- Guards the water hose and mains cable of a calf feeder where they come down from overhead beside the aisle.
- Datum: floor, and the face of an upright board to the right; the board runs front to rear and is 1,128 high.
- Inside: a 20 mm hose and a 17 mm cable, both entering from above.
- The cable's coupling hangs from 1,650 up and must stay in reach.
- The cable leaves to the rear for a wall socket whose entry is 795 high. The hose leaves to the rear above it and runs on down outside.
- Room: up to 110 out from the board.
- Wheelbarrows, hosing, ammonia. 800 a year.

Nothing here needs more than a smooth tube that takes knocks and doesn't rust, so it is common PVC pipe, 75 across with a 2.2 wall. The 70.6 bore passes hose and cable side by side, and stock pipe clips fit the outside.

It is sawn to 1,420 and stands on the floor. That leaves 230 of free cable below the coupling for a pair of hands.

Two exits of 45 are drilled through one wall only, facing the rear. The upper one, at 1,188, is for the hose, and the lower one, at 973, lets the cable drop towards its socket. They are more than twice the hose's diameter, so it can leave at a slant without kinking. They are also turned 40° apart, which keeps hose and cable apart where they leave. About four fifths of the pipe's circumference remains beside each hole.

The model, in build123d:

```python
"""Service pipe. Its origin is on the floor in the pipe's axis, 53 to the left of the board's face; x points to the board, y to the rear."""

import math
from build123d import *

PX, NX, PY, NY, PZ, NZ = (Vector(v) for v in ((1, 0, 0), (-1, 0, 0), (0, 1, 0), (0, -1, 0), (0, 0, 1), (0, 0, -1)))
CUT = Mode.SUBTRACT
PIPE_D = 75
PIPE_WALL = 2.2
PIPE_HEIGHT = 1420
PIPE_EXIT, PIPE_EXIT_AT = 45, ((110, 1188), (70, 973))  # angle and height for the water and the mains


def at(point, way=PZ, x=None):
    """The place whose z axis points along way."""
    return Location(Plane(origin=point, x_dir=x, z_dir=way))


def ray(angle):
    return Vector(math.cos(math.radians(angle)), math.sin(math.radians(angle)), 0)


def spots(way, *points):
    """Seats of fasteners: a point on the face under the head, and the way out of that face."""
    return [(Vector(p), way) for p in points]


PIPE_EXITS = [(ray(a) * PIPE_D / 2 + PZ * z, ray(a)) for a, z in PIPE_EXIT_AT]


def holes(seats, d, reach=10):
    with Locations(*(at(p, way) for p, way in seats)):
        Cylinder(d / 2, 2 * reach, mode=CUT)


def outline(points):
    """A polygon; a third number rounds that corner."""
    with BuildSketch() as sketch:
        Polygon(*(p[:2] for p in points), align=None)
        for p in points:
            if len(p) > 2 and p[2]:
                fillet(sketch.vertices().sort_by_distance((p[0], p[1], 0))[0], p[2])
    return sketch.sketch


def lathe(profile, mode=Mode.ADD):
    """Revolves a closed profile of (radius, z) about z."""
    revolve(Plane.XZ * outline(profile), Axis.Z, mode=mode)


def ring(inner, outer, z0, z1, mode=Mode.ADD):
    lathe([(inner, z0), (outer, z0), (outer, z1), (inner, z1)], mode)


def tube(d, wall, length, cross=(), hole=0, way=PX):
    with BuildPart() as pipe:
        ring(d / 2 - wall, d / 2, 0, length)
        if cross:
            holes(spots(way, *((0, 0, z) for z in cross)), hole, d)
    return pipe.part


with BuildPart() as pipe:
    add(tube(PIPE_D, PIPE_WALL, PIPE_HEIGHT))
    holes(PIPE_EXITS, PIPE_EXIT, 14)

result = pipe.part
```
